Three identical ribs run across the underside of a mower deck; 1,200 a year. Work from the deck's underside and its centre line.

The deck is 4 mm sheet with side skirts; its underside is flat out to 358 mm, where the bends begin. Two lengthwise stringers, 4 mm thick and 50 mm deep, cross each rib 110 mm from the centre. Each has a slot in its top edge, 25 mm deep, to receive the rib. The deck hangs from lugs 303 mm from the centre, above the front and rear ribs. Deck and engine weigh about 1.1 kN, two thirds of it on the front rib and one third on the rear one. Bolt ends on the turning cutter pass 66 mm below the underside. Wet clippings pack in here.

The cutter's bolts set the depth: at 50 mm the rib clears them by 16 mm. It is laser-cut flat from 4 mm S235, like the sheet to which it is welded.

The front rib carries the most. With 730 N in the middle of a 606 mm span, the moment is 111 N m, or 66 MPa on the full depth. The crossing is weaker. There a slot 4.4 mm wide and 25.5 mm deep is open at the bottom, and leaves 24.5 mm: 365 × 193 = 70 N m, or 176 MPa, below the steel's yield point of 235 MPa even without help from the deck. The two slots together are 0.5 mm deeper than the rib, so both pieces can lie flat against the deck.

The rib is 708 mm long and stays 4 mm clear of each bend. Over its last 60 mm it tapers to a depth of 15 mm, as little load acts outside the lugs.

The part in build123d (millimetres):

```python
"""Deck rib."""

from functools import cache
from math import hypot
from build123d import *

SIDES = (-1, 1)  # left, right
DECK_Y = 366
DECK_T = 4
RIB_DEEP, RIB_SET = 50, 110  # the rib's depth, and the stringers' distance from the centre line
ADD, CUT_AWAY = Mode.ADD, Mode.SUBTRACT


def face(corners):
    """A polygon; a corner given as (x, y, r) is rounded."""
    shape = Face(Wire.make_polygon([c[:2] for c in corners]))
    for x, y, r in (c for c in corners if len(c) > 2 and c[2]):
        shape = shape.fillet_2d(r, [min(shape.vertices(), key=lambda v: hypot(v.X - x, v.Y - y))])
    return shape if shape.normal_at().Z > 0 else -shape


def pad(plane, shape, amount, mode=ADD, both=False):
    """Extrudes a face, laid on the plane, along the plane's normal."""
    extrude(plane * shape, amount, dir=plane.z_dir, both=both, mode=mode)


def block(x, y, z, r=0, mode=ADD):
    """A box between three pairs of limits, its upright edges rounded by r."""
    pad(Plane.XY.offset(z[0]), face([(x[0], y[0], r), (x[1], y[0], r), (x[1], y[1], r), (x[0], y[1], r)]), z[1] - z[0], mode)


def span(size, middle=0):
    return middle - size / 2, middle + size / 2


RIB_SLOT = DECK_T + 0.4  # ribs and stringers are halved into each other


@cache
def make_deck_rib():
    y = DECK_Y - 3 * DECK_T
    with BuildPart() as rib:
        pad(Plane.YZ, face([(-y, 0), (-y, -15), (60 - y, -RIB_DEEP), (y - 60, -RIB_DEEP), (y, -15), (y, 0)]), DECK_T / 2, both=True)
        for s in SIDES:
            block(span(DECK_T), span(RIB_SLOT, s * RIB_SET), (-RIB_DEEP, 0.5 - RIB_DEEP / 2), mode=CUT_AWAY)
    return rib.part


result = make_deck_rib()
```
